Please design the cover that closes the front ends of two air cylinders in a swivel head and takes its supply. Measure x from the housing's front face, z from the swivel axis, and depth from the joint.

The 22 mm bores lie at x 17.5, z ±17. Pistons come up to 1.1 mm past the joint and land on M8 × 1 stop screws on the bore axes, with about 730 N each; a locknut and a 14 × 1 mm sealing washer go on each. Two M5 throttles must each feed the bore on their own side and a housing gallery at x 31, z ±27. The housing has M6 threads at x 8.5 and 26.5, z 0, and 3 mm dowels at x 4.5, z ±27.5. The housing is 35.5 × 64 mm here. A 2 mm steel plate, 30 mm wide, lies in the front face on M3 screws 6 mm from the joint, z ±10.5.

Pressure is 8 bar. We need 300 a year.

The cover carries two stop screws and hides an air branch on each side, so its thickness comes from threads and drillings. I mill it from 6061-T6 flat bar, 12 mm thick, and hard anodise it. The M8 × 1 threads run through, and a 2 mm deep seat takes each washer.

Chambers 1.4 mm deep clear the pistons by 0.3 mm at their furthest. A step round each holds an O-ring of 1 mm cord.

The M5 ports sit at x 31, z ±9. A riser drilled from each narrow side, 5 mm behind the joint, meets the port and the gallery. A cross drilling from the back face leads on to a short one in the chamber's floor. All drillings are straight; M4 and M3 plugs close the risers and the cross drillings.

Two M6 screws on the centre line sit 5 mm deep. A 2.2 mm notch across the front lets the plate lie just below the surface.

The part in FreeCAD (millimetres):

```python
"""Port cover. The joint lies at y = -45.5, and depth runs from it toward -y; x and z are the brief's."""

import math
import FreeCAD as App
import Part
from FreeCAD import Vector

PX = Vector(1, 0, 0)
NX = Vector(-1, 0, 0)
PY = Vector(0, 1, 0)
NY = Vector(0, -1, 0)
BOTH = (1, -1)
WIDTH = 64
HALF = WIDTH / 2
EDGE = 0.4
PITCHES = {3: 0.5, 4: 0.7, 5: 0.8, 6: 1, 8: 1, 10: 1}  # M8 and M10 are fine threads
HOUSING_T = 35.5
HOUSING_END = 45.5
BEVEL = 3
BORE_D = 22
BORE_X, BORE_Z = 17.5, 17
CORNER_Z = 27.5
FRONT_DOWEL_X = 4.5
AIR_X = 31
PORT_Z = 9
RISER_Y = -50.5  # cross drilling in the port cover
GALLERY_Z = 27
PASSAGE_D = 2.5
FRONT_FEED_X = 25.5
PLUG_SEAT = (6, 0.8)
RING_SEAT = 0.75  # depth for an O-ring of 1 mm cord
BORE_RING = (23, 1)
PORT_RING = (5, 1)
CHAMBER_DEPTH = 1.4  # its floor stops the piston if a stop screw is turned out too far, before the shock absorber at the far end of the other bore bottoms
PORT_FACE = -57.5
COVER_SCREW_XS, COVER_SCREW_SINK = (8.5, 26.5), 5
NUT_SEAT = (15.5, 2)
NOTCH_DEPTH, NOTCH_Z, NOTCH_R = 2.2, 20, 3
PLATE_SCREW_Y, PLATE_SCREW_Z = -51.5, 10.5


def holes(at, into, d, depth, thread=0, thread_depth=0, seat=(0, 0), lead=0.25, point=140):
    """A pattern of like holes, as solids to cut. Depths are measured from the face, to the end of the full diameter.

    seat: flat counterbore: diameter, depth
    lead: chamfer at the mouth
    point: the drill's point; 180 leaves a flat floor
    """
    steps = [(dia / 2, end) for dia, end in (seat, (thread, thread_depth), (d, depth)) if dia]
    steps = [s for k, s in enumerate(steps) if k == 0 or s[1] > steps[k - 1][1]]
    outline, top = [(0, 0), (steps[0][0] + lead, 0)], lead
    for r, end in steps:
        if top > 0:
            outline.append((r, top))
        outline.append((r, end))
        top = end
    tip = d / 2 / math.tan(math.radians(point / 2)) if point < 180 else 0
    outline += [(0, top + tip), (0, 0)]
    profile = Part.Face(Part.makePolygon([Vector(r, 0, z) for r, z in outline]))
    tool = profile.revolve(Vector(0, 0, 0), Vector(0, 0, 1), 360)
    turn = App.Rotation(Vector(0, 0, 1), into)
    return [tool.transformed(App.Placement(p, turn).toMatrix()) for p in at]


def tapped(at, into, size, thread_depth, depth=None, **more):
    pitch = PITCHES[size]
    return holes(at, into, round(size - pitch, 2), depth or thread_depth + 2 * pitch, size, thread_depth, **more)


def ring_seat(ring):
    return (ring[0] + 2 * ring[1], RING_SEAT)


SECTION = [(0, HALF - BEVEL), (0, BEVEL - HALF), (BEVEL, -HALF), (HOUSING_T - BEVEL, -HALF), (HOUSING_T, BEVEL - HALF),
           (HOUSING_T, HALF - BEVEL), (HOUSING_T - BEVEL, HALF), (BEVEL, HALF)]


def pair(x, y, z):
    return [Vector(x, y, s * z) for s in BOTH]


PORT_T = -HOUSING_END - PORT_FACE
PORT_COVER_HOLES = [
    # chambers with O-ring seats
    holes(pair(BORE_X, -HOUSING_END, BORE_Z), NY, BORE_D, CHAMBER_DEPTH, seat=ring_seat(BORE_RING), lead=0, point=180),
    # cover screws
    holes([Vector(x, PORT_FACE, 0) for x in COVER_SCREW_XS], PY, 6.6, PORT_T, seat=(11, COVER_SCREW_SINK), lead=0),
    # adjuster threads
    tapped(pair(BORE_X, PORT_FACE, BORE_Z), PY, 8, PORT_T, PORT_T, seat=NUT_SEAT, lead=0),
    # ports A and B
    tapped(pair(AIR_X, PORT_FACE, PORT_Z), PY, 5, 6, 8),
    # gallery ports
    holes(pair(AIR_X, -HOUSING_END, GALLERY_Z), NY, PASSAGE_D, -HOUSING_END - RISER_Y, seat=ring_seat(PORT_RING), lead=0),
    # chamber feeds
    holes(pair(FRONT_FEED_X, -HOUSING_END, BORE_Z), NY, PASSAGE_D, -HOUSING_END - RISER_Y + 1, lead=0),
    # dowel holes, reamed
    holes(pair(FRONT_DOWEL_X, -HOUSING_END, CORNER_Z), NY, 3.05, 4.5),
    # risers
    *[tapped([Vector(AIR_X, RISER_Y, s * HALF)], Vector(0, 0, -s), 4, 5, HALF - PORT_Z, seat=PLUG_SEAT, lead=0) for s in BOTH],
    # cross feeds
    tapped(pair(HOUSING_T, RISER_Y, BORE_Z), NX, 3, 4.5, HOUSING_T - FRONT_FEED_X),
    # switch plate threads
    tapped(pair(NOTCH_DEPTH, PLATE_SCREW_Y, PLATE_SCREW_Z), PX, 3, 7),
]

section = Part.makePolygon([Vector(x, -HOUSING_END, z) for x, z in SECTION + SECTION[:1]])
cover = Part.Face(section).extrude(NY * PORT_T)
cover = cover.makeChamfer(EDGE, [e for e in cover.Edges if abs(e.CenterOfMass.y - PORT_FACE) < 1e-4])

# notch for the switch plate
notch_x = NOTCH_DEPTH - NOTCH_R
a = Vector(notch_x + NOTCH_R, -HOUSING_END, NOTCH_Z)
b = Vector(notch_x - NOTCH_R, -HOUSING_END, NOTCH_Z)
c = Vector(notch_x - NOTCH_R, -HOUSING_END, -NOTCH_Z)
d = Vector(notch_x + NOTCH_R, -HOUSING_END, -NOTCH_Z)
slot = Part.Wire([
    Part.Arc(a, Vector(notch_x, -HOUSING_END, NOTCH_Z + NOTCH_R), b).toShape(),
    Part.LineSegment(b, c).toShape(),
    Part.Arc(c, Vector(notch_x, -HOUSING_END, -NOTCH_Z - NOTCH_R), d).toShape(),
    Part.LineSegment(d, a).toShape(),
])
cover = cover.cut(Part.Face(slot).extrude(NY * PORT_T))

for tools in PORT_COVER_HOLES:
    cover = cover.cut(tools)

result = cover
Part.show(result)
```
